- The 80 K heat station of a cryopump: it passes about 60 W from a radiation shield to cold helium and joins two cylinders. Datum: its lower face, against the shield.
- Steel tubes: upper 83/80 mm, ending at 54 mm; lower 32/30 mm, ending at 12 mm.
- A displacer, 79.2 mm across, comes down to 15 mm and strokes 25 mm. Gas leaves its side through 4 mm outlets, centred between 38 and 63 mm up, and runs down the gap round it.
- A sprung 30 mm piston ring is pushed down into the lower tube at assembly.
- Shield: 60 mm centre hole; six M4 screws on a 74 mm circle, from 0°, reach 7 mm into this part.
- Two fine sensor leads pass from that hole outward at 270° and need cooling here.
- The warm neck round it is 95.6 mm inside; keep 3 mm clear.
- Helium at 25 bar inside, vacuum outside.
- 300 a year.

Heat has to cross from the shield to the gas with little temperature drop, so the station is OFHC copper, turned from bar and vacuum brazed to both tubes.

Its sleeve rises to 63 mm, level with the displacer's outlets at the top of their stroke. Gas running down the gap therefore has copper round it almost all the way, the top 9 mm through the steel tube's wall. The outside is 89 mm, which leaves 3.3 mm to the neck. The 4.5 mm wall sees 2.5 × 40 / 4.5 = 22 MPa, low enough for copper softened by brazing.

The floor is 14 mm thick, 1 mm short of the displacer. The M4 threads are blind, and their 10.9 mm drillings leave 3.1 mm of copper under the helium, and 2.1 mm at the tip of the drill's point. A cone at the lower bore's mouth closes the piston ring as it enters.

A groove 3 mm wide and 2.5 mm deep takes the leads past the clamped shield, midway between two screws, and they are bonded into it.

The part in CadQuery (millimetres):

```python
"""First station."""

from math import cos, radians, sin
import cadquery as cq


def polar(radius, angle):
    return radius * cos(radians(angle)), radius * sin(radians(angle))


def circle(radius, angles):
    return [polar(radius, a) for a in angles]


def steps(z, *lands):
    """Outline [(r, z), ...] of a round piece that starts at z; each land is (diameter, z of its end)."""
    outline = []
    for d, end in lands:
        outline += [(d / 2, z), (d / 2, end)]
        z = end
    return outline


SIX = range(0, 360, 60)
PITCH = {3: 0.5, 4: 0.7, 5: 0.8, 6: 1, 8: 1, 12: 1, 16: 1.5, 18: 1, 20: 1}  # fine from M8 up
STATION_THREAD = 9.5
NECK_TOP = 418
BORE_1 = 80
BORE_2 = 30
STATION_1, STATION_2 = 238, 105  # heights of the two cold faces
SLEEVE_1, SLEEVE_2, BRAZE_LAP = 54, 39, 9
TUBE_1, TUBE_2 = (83, 1.5, NECK_TOP - 4 - STATION_1 - SLEEVE_1), (32, 1, STATION_1 + 12 - STATION_2 - SLEEVE_2)
STATION_1_OUT = steps(0, (89, SLEEVE_1 + BRAZE_LAP))
STATION_1_IN = (steps(0, (TUBE_2[0] + 0.1, 12), (BORE_2, 12.3)) + [(BORE_2 / 2 + 0.8, 14)]
                + steps(14, (BORE_1, SLEEVE_1), (TUBE_1[0] + 0.1, SLEEVE_1 + BRAZE_LAP)))
LEAD_W, LEAD_DEPTH, LEAD_FROM, LEAD_TO = 3, 2.5, 23, 47  # a groove in the first station anchors the diode's leads
SHIELD_HOLES = circle(37, SIX)


def turned(outline):
    points = [(0, outline[0][1]), *outline, (0, outline[-1][1])]
    return cq.Workplane("XZ").polyline(points).close().revolve(360, (0, 0, 0), (0, 1, 0))


def holes(places, d, depth):
    """Cutters for blind holes that go up from the underside."""
    return cq.Workplane("XY").pushPoints(places).circle(d / 2).extrude(depth)


def tapped(body, places, d, depth):
    """Blind threads, drilled two pitches deeper."""
    return body.cut(holes(places, d, depth)).cut(holes(places, d - PITCH[d], depth + 2 * PITCH[d]))


station = turned(STATION_1_OUT).cut(turned(STATION_1_IN))
station = tapped(station, SHIELD_HOLES, 4, STATION_THREAD)
groove = (
    cq.Workplane("XY")
    .center(0, -(LEAD_FROM + LEAD_TO) / 2)
    .slot2D(LEAD_TO - LEAD_FROM + LEAD_W, LEAD_W, 90)
    .extrude(LEAD_DEPTH)
)
station = station.cut(groove)

result = station
```
